- Long top member of a roller table's frame; two a table, 120 a year.
- It joins two upright legs, 80 mm square, whose facing sides are 790 mm apart. Its top is level with theirs. The joints are permanent.
- Datum: the middle of its length and width, at the top.
- A 6 mm upright side plate stands on it for its full length, 14 to 20 mm outwards from the middle line, also joined for good. It carries the roller ends.
- A 2 mm sheet pan lies on its top, inside the side plate. It must lie flat and come off from above for cleaning. Two M6 screws hold it to this member, on the middle line, 254 mm to each side of the middle.
- Worst load: about 500 N at mid-length, half of a 50 kg sack, the rollers and the guards.
- Indoors, dusty.

A closed tube gives a flat top for both the side plate and the pan, and it has no ledges inside the frame to hold dust. I take rectangular tube 50 mm wide, 70 mm high and 3 mm thick. The load bends it with 500 N × 790 / 4 = 99 N·m, only about 8 MPa. The width is set by what must stand on it.

The 3 mm wall is too thin for a lasting M6 thread, and nobody can reach a nut inside. Two 9 mm holes in the top, 254 mm to each side of the middle, take blind rivet nuts. They are countersunk 1.5 mm so that the nuts' heads sit flush and the pan lies flat.

The rail is sawn square to 790 mm, drilled, welded in and powder coated with the frame.

CAD program (build123d, mm):

```python
"""Upper rail; x along it, z up. The origin is in the middle of the tube, 35 mm below the brief's datum."""

from build123d import *

def grid(xs, ys):
    return [(x, y) for x in xs for y in ys]


def square(a, b=None, at=(0, 0)):
    """The four corners of an a x b hole pattern."""
    return grid((at[0] - a / 2, at[0] + a / 2), (at[1] - (b or a) / 2, at[1] + (b or a) / 2))


TINE_PITCH = 101.6
TABLE_L = 950
LEG = (80, 3)
TABLE_RAIL = (50, 70, 3)
PAN_SCREWS = square(5 * TINE_PITCH, 744)
RIVET_NUT, RIVET_SINK = (9, 14), 1.5
CUT = Mode.SUBTRACT
STANDING = (Align.CENTER, Align.CENTER, Align.MIN)


def barrel(d, z0, z1, points=((0, 0),), plane=Plane.XY, mode=Mode.ADD):
    with Locations(*[plane.location * Pos(x, y, min(z0, z1)) for x, y in points]):
        Cylinder(d / 2, abs(z1 - z0), align=STANDING, mode=mode)


def holes(points, d, mouth, end, plane=Plane.XY, lead=0):
    """Holes from the face at mouth to the depth end, with a 45 degree lead-in or countersink."""
    barrel(d, mouth, end, points, plane, CUT)
    if lead:
        with Locations(*[plane.location * Pos(x, y, mouth) * Rot(180 * (end < mouth), 0, 0) for x, y in points]):
            Cone(d / 2 + lead, d / 2, lead, align=STANDING, mode=CUT)


def make_box_tube(length, w, h, wall):
    with BuildPart() as tube:
        with BuildSketch(Plane.YZ):
            RectangleRounded(w, h, 2 * wall)
            RectangleRounded(w - 2 * wall, h - 2 * wall, wall, mode=CUT)
        extrude(amount=length / 2, both=True)
    return tube.part


LONG_RAIL_L = TABLE_L - 2 * LEG[0]


def make_lower_rail():
    return make_box_tube(LONG_RAIL_L, *TABLE_RAIL)


with BuildPart() as rail:
    add(make_lower_rail())
    holes(grid({x for x, _ in PAN_SCREWS}, (0,)), RIVET_NUT[0], TABLE_RAIL[1] / 2, 0, lead=RIVET_SINK)

result = rail.part
```
